Inside a printer's tower this part joins the cantilever arm to its vertical guides and lead-screw nut. Take the outer rod's axis as x = 0 and the nut's seat as z = 0: the inner rod is at x = 64, and the screw at x = 32, 1 mm in front of the rods; guide blocks, 34 x 30 mm with four M4 threads on 25 x 18 mm, have their seats 12 mm in front of the rods, centred at z = -5 and 61 on the outer rod and z = 40.5 on the inner. The arm's web lies in front and shares the inner block's screws, a motor bracket needs two M3 screws at x = 56.5, z = 12 and 66, and a switch lever 15 mm outside the outer rod and 41 mm in front of the rods must be pressed at z = 0.2. The nut (22 mm flange, 10.2 mm barrel, four M3 on a 16 mm circle) can push with 100 N, arm and head weigh 14 N, and the tower's wall is 18 mm outside the outer rod; 3,000 a year.

All three guide seats must lie in one plane, and a flat sheet gives that for nothing. I take 2 mm DC01, laser-cut, about 98 mm wide and 100 mm high, and bend the other functions out of it.

The nut gets a shelf 24 mm wide, bent to the rear. It rests on top of the nut's flange, so the arm's weight presses the joint together and the screws are loaded only when the nut pulls down. At the nut's full 100 N, 9.5 mm from the bend, the stress is 950 N mm / 16 mm³ = 59 MPa, safe for this steel.

Along the top a flange turns forward by 14 mm and stiffens the sheet against a side push on the arm. At the outer edge a flag is bent forward and reaches down to the switch, so no separate trigger has to be fitted and set.

Reliefs separate the bends from the flat. The M4 holes are 4.5 mm, which lets the guide blocks settle on their rods before they are tightened. The sheet is tumbled and powder-coated.

CAD program (OpenSCAD, mm):

```openscad
// Z slide. Carries three bush housings, the nut's shelf and the flag for the home switch. The flange on top takes a side push on the arm.
//
// The outer rod's axis lies at x = 19, y = -14, and the nut's seat at z = 216. y runs forward from the sheet's front face, which is at ARM_Y in the constants.

$fn = 96;
eps = 0.01;

T = 2;
BEND_R = 1.5;
BEND = T + BEND_R;  // a bend's outside radius in housing steel
CLEAR3 = 3.4;
CLEAR4 = 4.5;
DECK_Z = 76;
BUSH_L = 45;
HOUSING_L = 30;
HOUSING_HOLES = [25, 18];
STOP_T = 2;
CLAMP_L = 13;
HOME_STOP = CLAMP_L + STOP_T + BUSH_L / 2;  // from a clamp's seat to the middle of a guide at home
SWITCH_PRESSED = 8.7;
ARM_Y = 45;
ARM_Z = 256.5;
ARM_FLANGE = 14;
X_ROD_Z = 255;
BRACKET_SCREWS = [for (s = [-1, 1]) [75.5, X_ROD_Z + s * 27]];
Z_RODS_X = [19, 83];
Z_SCREW_AT = [51, 32];
NUT_BARREL = 10.2;
NUT_CIRCLE = 16;
NUT_Z = 216;
Z_DOWN = 95.5;
Z_LOW = DECK_Z + T + HOME_STOP + Z_DOWN;
Z_HOUSINGS = [[Z_RODS_X[0], Z_LOW], [Z_RODS_X[0], 277], [Z_RODS_X[1], ARM_Z]];
Z_SWITCH_Y = 72;
Z_SWITCH_Z = 112;

// The four corners of a hole pattern.
function grid(centre, across, along) =
    [for (i = [-1, 1], j = [-1, 1]) centre + [i * across / 2, j * along / 2]];

function xy(p) = [p[0], p[1]];
function unit(v) = v / norm(v);
function left_of(w) = [-w[1], w[0]];

// The points of an arc of radius r that rounds corner b between a and c.
function arc(a, b, c, r) =
    let (
        u = unit(a - b),
        v = unit(c - b),
        turn = -sign(cross(u, v)),
        middle = b + (u + v) * r / abs(cross(u, v)),
        out = turn * left_of(u),
        start = atan2(out[1], out[0]),
        sweep = 180 - acos(u * v),
        n = ceil($fn * sweep / 360)
    )
    [for (k = [0:n]) let (w = start + turn * sweep * k / n) middle + r * [cos(w), sin(w)]];

module rect(u0, u1, v0, v1, r = 0) {
    offset(r = r)
        translate([u0 + r, v0 + r])
            square([u1 - u0 - 2 * r, v1 - v0 - 2 * r]);
}

// A polygon; a third number rounds that corner.
module outline(corners) {
    n = len(corners);
    polygon([
        for (i = [0:n - 1])
            let (c = corners[i])
            each len(c) == 3
                ? arc(xy(corners[(i + n - 1) % n]), xy(c), xy(corners[(i + 1) % n]), c[2])
                : [c]
    ]);
}

module rounds(d, centres) {
    for (c = centres) translate(c) circle(d = d);
}

// The section of a folded sheet: one face follows the path a, b, c, which turns
// square to the left at b, and the metal lies to its left.
module folded(t, a, b, c) {
    left_a = left_of(unit(b - a));
    left_c = left_of(unit(c - b));
    mitre = b + (left_a + left_c) * t;
    outline([
        a, [b[0], b[1], BEND_R + t], c,
        c + left_c * t, [mitre[0], mitre[1], BEND_R], a + left_a * t
    ]);
}

// Extrudes a (y, z) section along x.
module across_x(x, length) {
    translate([x, 0, 0]) rotate([90, 0, 90]) linear_extrude(length) children();
}

// Extrudes an (x, z) outline back from the sheet's front face.
module upright(t) {
    rotate([90, 0, 0]) linear_extrude(t) children();
}

Z_HOUSING_HOLES = [for (centre = Z_HOUSINGS) each grid(centre, HOUSING_HOLES[0], HOUSING_HOLES[1])];
NUT_HOLES = grid(Z_SCREW_AT, NUT_CIRCLE / sqrt(2), NUT_CIRCLE / sqrt(2));

left = 2.5;
right = 100;
low = Z_LOW - HOUSING_L / 2;
high = Z_HOUSINGS[1][1] + HOUSING_L / 2;
shelf = [Z_SCREW_AT[0] - 12, Z_SCREW_AT[0] + 12];
root = [232, 250];
flag = Z_SWITCH_Z + SWITCH_PRESSED + Z_DOWN;
edge = NUT_Z + BEND + 0.5;
y = Z_SWITCH_Y - ARM_Y;

module sheet() {
    upright(T) difference() {
        outline([
            [left, low, 2], [shelf[0] - T, low, 2], [shelf[0] - T, edge],
            [right, edge, 2], [right, high], [left, high]
        ]);
        rect(0, left + BEND + 0.5, root[0] - T, root[1] + T);  // bend reliefs
    }
}

module top_flange() {
    across_x(left, right - left)
        folded(T, [ARM_FLANGE, high + BEND + 0.5], [-T, high + BEND + 0.5], [-T, high - eps]);
}

module nut_shelf() {
    across_x(shelf[0], shelf[1] - shelf[0])
        folded(T, [Z_SCREW_AT[1] - ARM_Y - 12, NUT_Z], [0, NUT_Z], [0, NUT_Z + 10]);
}

module switch_flag() {
    translate([0, 0, root[0]])
        linear_extrude(root[1] - root[0])
            folded(T, [left, 8], [left, -T], [left + 10, -T]);
    across_x(left, T)
        outline([
            [8 - eps, root[0]], [y - 8, root[0], 3], [y - 8, flag, 1], [y + 12, flag, 1],
            [y + 12, root[0]], [20, root[1]], [8 - eps, root[1]]
        ]);
}

difference() {
    union() {
        sheet();
        top_flange();
        nut_shelf();
        switch_flag();
    }
    translate([0, eps, 0]) upright(T + 2 * eps) {
        rounds(CLEAR4, Z_HOUSING_HOLES);
        rounds(CLEAR3, BRACKET_SCREWS);
        rect(38, 60, 236, 278, 6);
        rect(12, 30, 232, 260, 6);
    }
    translate([0, -ARM_Y, NUT_Z - eps]) linear_extrude(T + 2 * eps) {
        rounds(NUT_BARREL + 0.3, [Z_SCREW_AT]);
        rounds(CLEAR3, NUT_HOLES);
    }
}
```
